The grease-filled gear chamber of a fire nozzle needs a rear cover that also carries the end of its lead screw. Datum: the milled seat round the chamber, on the screw's axis; "out" is away from the chamber.

The chamber's bore is Ø27 with a short lead-in. M4 threads lie at y = ±19. The screw's tail, Ø7.96, ends 7.5 mm out and runs in a bought bush, 8 × 10 × 6. A thrust bearing, 8 × 16 × 5, has its fixed face 1.2 mm out. A Ø14 wheel hub turns in front of it, from 3.95 mm in.

The screw pushes outward with 650 N in use and 1,860 N at the motor's limit. To one side, along x, a Ø91.4 coupling has its axis 61 mm away and ends 3 mm out from the seat; its Ø100 lugs end 15 mm out. Spray outside, grease inside. 300 a year.

Bush, thrust bearing and centring must share one axis, so I turn them in one chucking from 6061-T6 and mill the outline afterwards.

A Ø26.9 spigot enters the bore by 6 mm and centres the cover; an O-ring, 24 × 1.5, in its groove keeps grease in and water out. Inside the spigot a Ø16 recess, 7.2 deep, seats the thrust bearing and leaves the hub free to turn. The 10 mm bore for the bush continues behind it. That is deeper than the 5 mm plate, so a Ø20 boss stands 6 mm out, and the screw's tail ends 1.2 mm short of the floor.

The coupling leaves little room sideways, so the plate is only Ø29 there and clears it by 0.8 mm. The screws sit in two ears, 11 mm wide, along y. At 1,860 N each M4 screw carries 930 N, or 106 MPa.

The part in CadQuery (millimetres):

```python
"""Gear cover. z = 0 is the plate's outer face and z points into the chamber, so the milled seat lies at z = 5.

TOWER_Z, GEAR_SEAL_Z and TAIL_THRUST_Z count from the rear face of the nozzle's body instead, where the seat lies at 17.
"""

import cadquery as cq

JOURNAL_PLAY = 0.1
FINE_SEAL_W, FINE_SEAL_DEPTH = 2.15, 1.2  # groove for a 1.5 mm O-ring
TOWER_Z = (17, 52)
GEAR_BORE = 27
EAR_Y = 19
GEAR_SPIGOT_L = 6
GEAR_SEAL_Z = 18.6
GEAR_COVER_T = 5
TAIL_THRUST_D = 16
TAIL_THRUST_Z = 15.8
TAIL_SEAT, TAIL_BUSH_L, TAIL_BOSS_D, TAIL_BOSS_H = 10, 6, 20, 6


def band(d0, d1, z, width):
    """A ring between two diameters: a groove or a relief."""
    return cq.Workplane("XY", origin=(0, 0, z)).circle(d1 / 2).circle(d0 / 2).extrude(width)


GEAR_COVER_SCREWS = [(0, -EAR_Y), (0, EAR_Y)]

GEAR_COVER_Z, GEAR_COVER_TOP, GEAR_SPIGOT_R = TOWER_Z[0] - GEAR_COVER_T, GEAR_COVER_T + GEAR_SPIGOT_L, (GEAR_BORE - JOURNAL_PLAY) / 2
TAIL_RECESS = GEAR_COVER_Z + GEAR_COVER_TOP - TAIL_THRUST_Z
TAIL_FLOOR = TAIL_RECESS + TAIL_BUSH_L + 1.5
GEAR_SPIGOT = [(GEAR_SPIGOT_R - 0.5, GEAR_COVER_TOP), (GEAR_SPIGOT_R, GEAR_COVER_TOP - 0.8), (GEAR_SPIGOT_R, GEAR_COVER_T)]

plate = (
    cq.Workplane("XY")
    .circle(GEAR_BORE / 2 + 1)
    .extrude(GEAR_COVER_T)
    .union(cq.Workplane("XY").slot2D(2 * EAR_Y + 11, 11, 90).extrude(GEAR_COVER_T))
    .edges("|Z")
    .filter(lambda e: 1 < abs(e.Center().y) < EAR_Y - 1)
    .fillet(5.5)
)

spigot = (
    cq.Workplane("XZ")
    .polyline([(0, GEAR_COVER_TOP), *GEAR_SPIGOT, (0, GEAR_COVER_T)])
    .close()
    .revolve(360, (0, 0), (0, 1))
)

boss = cq.Workplane("XY").circle(TAIL_BOSS_D / 2).extrude(-TAIL_BOSS_H)

cover = (
    plate.union(spigot)
    .cut(band(GEAR_BORE - 2 * FINE_SEAL_DEPTH, GEAR_BORE, GEAR_SEAL_Z - GEAR_COVER_Z, FINE_SEAL_W))
    .union(boss)
    .faces(">Z")
    .workplane(origin=(0, 0, 0))
    .cboreHole(TAIL_SEAT, TAIL_THRUST_D, TAIL_RECESS, TAIL_FLOOR)  # seats of the thrust bearing and the bush
    .pushPoints(GEAR_COVER_SCREWS)
    .hole(4.5)
)

result = cover
```
